A hobby servo drives a robot's track wheel through a belt, and I need the pulley on the servo. Let z = 0 be the outer face of the servo's disc horn, positive toward the servo.

The horn is 20 mm across and 2.5 mm thick, with four M3 threads on a 14 mm circle. A central screw head, 5.6 mm wide, stands on it. The belt is endless, round-toothed with 3 mm pitch, 5 mm wide, 63 teeth long, and centred on z = 0. The wheel's pulley, 49.5 mm away, has 30 teeth, and both must turn at the same speed.

The belt already hangs in place when the pulley goes on from outside. Afterwards the servo is shifted to tighten it, so a 2 mm hex key must reach two bolts 14.65 mm from the shaft toward the wheel, 5 mm either side of the centreline. The servo's cover begins at z = 4.9. Stall torque is 1 N m. Make four a year.

Equal speed means 30 teeth, and 30 × 3 + 2 × 49.5 = 189 mm matches the belt's 63 teeth. At stall the belt pulls 1 N m / 14.3 mm = 70 N, shared by about 15 teeth, which printed PETG can take. The pulley is printed on its flange with the teeth upright and supports under the web.

There is one flange only, 31 mm across and 2 mm thick, on the outer side. A second one would stop the pulley from sliding into the hanging belt.

The horn sits inside the toothed rim, in a 20.2 mm seat, so the belt pulls in line with the horn's face. About 2.6 mm of wall remains between seat and tooth grooves. The rim ends at z = 4.5, 0.4 mm short of the servo's cover.

A web 2.5 mm thick takes the four screws, whose heads lie in a recess 2.5 mm deep. A 6.5 mm hole clears the central screw. Two notches in the flange's edge let the key through to the bolts.

The model, in CadQuery:

```python
"""Drive pulley. Its origin is on the horn's face; z points to the servo. It has one flange, so it slides into the belt."""

import math
import cadquery as cq

LEAD_IN = 0.5
M3_CLEAR = 3.4
SV_L = 40.4
SV_UP = 10
SV_PITCH, SV_ACROSS = 49.5, 10  # ear holes
SV_AX = 10.1  # shaft from the nearer end
SV_COLLAR_H = 1.6
SV_SPLINE_H = 3.8
SV_MID = SV_AX - SV_L / 2
SV_NEAR = SV_MID + SV_PITCH / 2
SV_TOP = SV_UP + SV_COLLAR_H + SV_SPLINE_H
SV_SIDES = (-SV_ACROSS / 2, SV_ACROSS / 2)
HORN_D = 20
HORN_PCD = 14
HORN_ABOVE = 1.1
HORN_SCREW_ROOM = 6.5
TOOTH_PITCH, TOOTH_LAND, TOOTH_R, TOOTH_SINK, TOOTH_PLAY = 3, 0.38, 0.9, 0.2, 0.15  # round-tooth 3M profile
PULLEY_TEETH = 30
PULLEY_R = PULLEY_TEETH * TOOTH_PITCH / (2 * math.pi)
DRUM_HALF = 14
FLANGE_T = 5
WHEEL_HALF = DRUM_HALF + FLANGE_T
PULLEY_FACE, PULLEY_FLANGE_D, PULLEY_FLANGE_T, PULLEY_LIP = 6, 31, 2, 1.5
PULLEY_RECESS_D, PULLEY_WEB, KEY_WAY = 20.5, 2.5, 3.2
PULLEY_END = -WHEEL_HALF - PULLEY_FACE - PULLEY_FLANGE_T
EAR_Z = -5.5
DRIVE_HORN_Z = EAR_Z - SV_TOP - HORN_ABOVE

hub, end = PULLEY_R - TOOTH_LAND, PULLEY_END - DRIVE_HORN_Z
z0 = end + PULLEY_FLANGE_T
z1, seat = z0 + PULLEY_FACE + PULLEY_LIP, HORN_D / 2 + 0.1

body = (
    cq.Workplane("XZ")
    .polyline([
        (PULLEY_RECESS_D / 2, end), (PULLEY_FLANGE_D / 2, end), (PULLEY_FLANGE_D / 2, z0), (hub, z0),
        (hub, z1 - LEAD_IN), (hub - LEAD_IN, z1), (seat + LEAD_IN, z1), (seat, z1 - LEAD_IN), (seat, 0),
        (HORN_SCREW_ROOM / 2, 0), (HORN_SCREW_ROOM / 2, -PULLEY_WEB), (PULLEY_RECESS_D / 2, -PULLEY_WEB),
    ])
    .close()
    .revolve(360, (0, 0, 0), (0, 1, 0))
)
grooves = (
    cq.Workplane("XY", origin=(0, 0, z0))
    .polarArray(hub - TOOTH_SINK, 90, 360, PULLEY_TEETH)
    .circle(TOOTH_R + TOOTH_PLAY)
    .extrude(z1 - z0)
)
horn_holes = (
    cq.Workplane("XY", origin=(0, 0, -PULLEY_WEB))
    .polarArray(HORN_PCD / 2, 45, 360, 4)
    .circle(M3_CLEAR / 2)
    .extrude(PULLEY_WEB)
)
# the key passes here to the ear bolts, when the belt is tensioned
key_ways = (
    cq.Workplane("XY", origin=(0, 0, end))
    .pushPoints([(-SV_NEAR, v) for v in SV_SIDES])
    .circle(KEY_WAY / 2)
    .extrude(PULLEY_FLANGE_T)
)

result = body.cut(grooves).cut(horn_holes).cut(key_ways)
```
